The hub of a hand crank is open at the front, and its end would collect sawdust and show the screw inside. It needs a cover that a worker fits by hand and that can be prised off for repair. Depths are from the hub's end face.

- The hub is 30.5 mm across at its end, with a 26 mm bore.
- Inside, a boss 17 mm across ends 10 mm down. The space round it is 19.5 mm deep.
- On two opposite sides, 7 mm down, the bore opens under a ledge into pockets 5.8 mm wide that reach 13.7 mm from the axis.
- Three notches in the rim take a screwdriver.
- The palm may brush over it; there is no other load.

100,000 a year.

The ledges in the bore invite a snap fit, so no screw or glue is needed. PP bends often without cracking, which suits a cap that may come off again.

The cap is a shallow dome, 30.6 mm across and 8 mm high, so it follows the hub's edge and gives the palm nothing to catch on. A round skirt, 25.6 mm across, goes 12 mm into the bore and passes outside the boss. It narrows toward its end to find its way in.

Two barbs, 5 mm wide, stand out to 13.4 mm from the axis. They spring through the bore and catch just under the ledges. The skirt's wall is under 2 mm there, thin enough to give. The cap is moulded dome up, and two slides form the room over the barbs.

CAD program (CadQuery, mm):

```python
"""Hub cap."""

import math

import cadquery as cq

HUB_D = 32
HUB_BORE = 26
CAP_LEDGE = 7
BARB = 0.4
BARB_W = 5


def turned(*outline):
    """A solid of revolution about z from its (radius, z) corners."""
    return cq.Workplane("XZ").polyline(outline).close().revolve(360, (0, 0), (0, 1))


def barbs(hole, top, end, catch, height=BARB):
    """Two barbs toward y on a round spigot, for the far edge of a hole."""
    r = hole / 2
    ring = turned((r - 1.3, top), (r, top), (r + height, top - catch), (r + height, top - catch - 0.5), (r - 0.7, end), (r - 1.3, end))
    return ring.intersect(cq.Workplane("XY").box(BARB_W, 2 * hole, -3 * end))


def arc_point(top, radius, angle):
    """The point at an angle from the top of an arc centred on the axis."""
    return radius * math.sin(angle), top - radius + radius * math.cos(angle)


rim, spigot, rise = HUB_D / 2 - 0.7, HUB_BORE / 2 - 0.2, 8
end = -CAP_LEDGE - 5
crown_r = (rim ** 2 + rise ** 2) / 2 / rise
under_top = rise - 2.2
under_x, under_z = spigot - 2.2, 1.5
under_drop = under_top - under_z
under_r = (under_x ** 2 + under_drop ** 2) / 2 / under_drop

cap = (
    cq.Workplane("XZ")
    .moveTo(0, rise)
    .threePointArc(
        arc_point(rise, crown_r, math.radians(26)),
        arc_point(rise, crown_r, math.radians(52)),
    )
    .lineTo(rim, 0)
    .lineTo(spigot, 0)
    .lineTo(spigot, -3)
    .lineTo(spigot - 0.6, end)
    .lineTo(spigot - 1.8, end)
    .lineTo(under_x, under_z)
    .threePointArc(
        arc_point(under_top, under_r, math.atan2(under_drop, under_x)),
        (0, under_top),
    )
    .close()
    .revolve(360, (0, 0), (0, 1))
    .union(barbs(HUB_BORE, -CAP_LEDGE - 0.3, end, 0.1))
)

result = cap
```
